This part is the ground contact of a child's jumping boot, under a springy arch that flattens at each landing. The arch's outer face has a radius of 152 mm and is 65 mm wide at the crown, narrowing to 60 mm at 71 mm to either side. Measured from the crown, it has two 8.2 mm holes at ±19 mm along its length, which open on its inner side 7.5 mm above the crown's outer face. At 28.5 degrees to each side a clamp 9.5 mm wide wraps the arch and leaves 2.7 mm for this part. Ground level is 8 mm below the crown. A landing brings 900 N on flat, dry ground, and the child must also be able to stand still. It should come off without tools. 40,000 are needed a year.

It has to grip, bend with the arch and come off by hand, so it is one moulding in TPE of 65 Shore A. A web only 3.2 mm thick follows the arch and bends easily; the blocks stand on it, 8 mm in all at the crown. The web is 0.5 mm thicker than the room under the clamps, so they squeeze it. A 7 mm bead across each end stops it from slipping out of them.

Two studs of 8.1 mm go through the arch's holes, and barbs 10.6 mm across snap out behind. The blocks are parted by 3.5 mm chevron grooves at 22 mm pitch and one down the middle. The ground face is cut flat over the middle 32 mm to stand on. Less the grooves, that is about 1,500 mm², so 900 N presses with roughly 0.6 MPa. Blocks and studs both lie along the mould's pull.

CAD program (CadQuery, mm):

```python
"""Tread, drawn upside down: the arch's crown is at z = 72 and the ground face above it at z = 80."""

import cadquery as cq
from math import cos, radians, sin, tan

ARCH_R = 152
ARCH_RISE = 72
SCREW_X = 19
ARCH_HOLE = 8.2
SEAT_Z = 64.5
TREAD_T, TREAD_W, TREAD_WEB, TREAD_END_W, TREAD_END = 8, 62, 3.2, 54, 31.8  # the end in degrees along the arch
BLOCK_PITCH, BLOCKS_END, GROOVE_W, CHEVRON = 22, 70, 3.5, 7
BAND_Z, ARCH_AXIS = ARCH_RISE + TREAD_T, ARCH_RISE - ARCH_R


def across(x, z, d, y0=-60, y1=60):
    """A pin, boss or hole along y."""
    plane = cq.Plane(origin=(x, y0, z), xDir=(0, 0, -1), normal=(0, 1, 0))
    return cq.Workplane(plane).circle(d / 2).extrude(y1 - y0)


def drum(radius, half=60):
    """A cylinder about the axis of the arch."""
    return across(0, ARCH_AXIS, 2 * radius, -half, half)


def on_arch(radius, angle):
    return radius * sin(radians(angle)), ARCH_AXIS + radius * cos(radians(angle))


def waisted(middle, end, reach, z0, z1, draft):
    """A plan that narrows from its middle to its ends, and by the draft from z0 to z1."""
    plans = []
    for z in (z0, z1):
        less = abs(z - z0) * tan(radians(draft))
        x, y_end, y_middle = reach - less, end / 2 - less, middle / 2 - less
        plans.append(
            cq.Workplane("XY", origin=(0, 0, z))
            .moveTo(-x, -y_end)
            .threePointArc((0, -y_middle), (x, -y_end))
            .lineTo(x, y_end)
            .threePointArc((0, y_middle), (-x, y_end))
            .close()
            .val()
        )
    return cq.Workplane(obj=cq.Solid.makeLoft(plans))


def make_tread():  # thermoplastic rubber, 65 Shore A
    # chevrons and a groove down the middle
    g, y = GROOVE_W / 2, TREAD_W / 2 + 2
    chevron = [(-g, -y), (g, -y), (g - CHEVRON, 0), (g, y), (-g, y), (-g - CHEVRON, 0), (-g, -y)]
    plan = (
        cq.Sketch()
        .rarray(BLOCK_PITCH, 1, 6, 1)
        .polygon(chevron)
        .reset()
        .rect(2 * BLOCKS_END + 4, GROOVE_W)
        .clean()
    )
    grooves = (
        cq.Workplane("XY", origin=(0, 0, 40))
        .placeSketch(plan)
        .extrude(45)
        .cut(drum(ARCH_R + TREAD_WEB))
    )

    x, z = on_arch(ARCH_R + TREAD_WEB + 0.1, TREAD_END)
    web = (
        cq.Workplane("XY", origin=(0, 0, 40))
        .rect(2 * x, TREAD_END_W)
        .extrude(BAND_Z - 40)
        .intersect(drum(ARCH_R + TREAD_WEB))
    )
    tread = (
        waisted(TREAD_W, TREAD_W - 5, BLOCKS_END, 45, BAND_Z, 1)
        .intersect(drum(ARCH_R + TREAD_T + 0.8))  # leaves a flat in the middle to stand on
        .cut(grooves)
        .union(web)
    )
    for s in (-1, 1):  # beads keep the clamps on
        tread = tread.union(across(s * x, z, 7, -TREAD_END_W / 2, TREAD_END_W / 2))
    tread = tread.cut(drum(ARCH_R))

    # barbed studs
    r = ARCH_HOLE / 2
    stud = (
        cq.Workplane("XZ")
        .polyline([
            (0, SEAT_Z - 1.2),
            (r, SEAT_Z - 1.2),
            (r + 1.2, SEAT_Z),
            (r - 0.05, SEAT_Z),
            (r - 0.05, ARCH_RISE + 0.5),
            (0, ARCH_RISE + 0.5),
        ])
        .close()
        .revolve(360, (0, 0, 0), (0, 1, 0))
    )
    for s in (-1, 1):
        tread = tread.union(stud.translate((s * SCREW_X, 0, 0)))
    return tread


result = make_tread()
```
